A lifting pillar for a robot arm needs a foot. Take the pillar's axis as datum. Above, the foot is welded to a square aluminium tube, 220 mm outside with 8 mm walls. Below, it stands on a steel deck with M10 threads on a 250 mm square.

The lift's gearmotor hangs from its underside: body 90 mm square, four M8 screws on a 72 mm square, and a centring spigot of 60 mm diameter, 5 mm high. The screws pass a 16 mm lug on the motor and are 30 mm long. The lift's spindle, with a collar of 26 mm diameter, runs up through the middle.

The arm tips the pillar with up to 430 N m in any direction. The motor weighs under 5 kg and turns with 11 N m. It also carries the spindle, through which the lift thrusts it down, away from the plate, with up to 3 kN, and up to 6 kN if the pillar jams. Quantity: 40 a year.

Because it is welded to an aluminium tube, the plate is aluminium too: 6061, 15 mm thick, laser-cut and drilled. The thickness suits the motor's screws, which reach 30 − 16 = 14 mm into threads tapped right through. If the pillar jams, each screw holds 6 / 4 = 1.5 kN, little for M8 at that depth.

The plate is 280 mm square, which leaves a 30 mm border round the tube. The four 11 mm holes sit at the corners, 125 mm out both ways. There the screw heads stay clear of the weld, and each is 15 mm from the plate's edges. The tipping moment is worst along a diagonal, where it pulls one screw with 430 / 0.354 = 1.2 kN, little for M10.

The centre hole is 60.4 mm. It centres the motor's spigot within 0.2 mm a side and lets the spindle's collar pass. The corners are rounded to 12 mm.

The part in FreeCAD (millimetres):

```python
"""Pillar foot plate."""

import FreeCAD as App
import Part
from FreeCAD import Vector

PILLAR_FOOT = (280, 15)
PILLAR_FOOT_HOLES = 125
GEARBOX_HOLES = 36
GEARBOX_PILOT_R = 30
CLEAR = {3: 3.4, 4: 4.5, 5: 5.5, 6: 6.6, 8: 9, 10: 11}


def both(v):
    return (-v, v)


def grid_of(xs, ys, z):
    return [Vector(x, y, z) for x in xs for y in ys]


def holes(d, depth, at):
    over = 0.3      # the tool starts above the face
    return [Part.makeCylinder(d / 2, depth + 2 * over, place - Vector(0, 0, depth + over)) for place in at]


def rounded_plate(size, t, corner):
    """A square plate with round corners, its top at z = 0."""
    plate = Part.makeBox(size, size, t, Vector(-size / 2, -size / 2, -t))
    return plate.makeFillet(corner, [e for e in plate.Edges if e.BoundBox.ZLength > t / 2])


size, t = PILLAR_FOOT
pilot = holes(2 * GEARBOX_PILOT_R + 0.4, t, [Vector(0, 0, 0)])
deck = holes(CLEAR[10], t, grid_of(both(PILLAR_FOOT_HOLES), both(PILLAR_FOOT_HOLES), 0))
gearbox = holes(8, t, grid_of(both(GEARBOX_HOLES), both(GEARBOX_HOLES), 0))

result = rounded_plate(size, t, 12).cut(pilot + deck + gearbox)
Part.show(result)
```
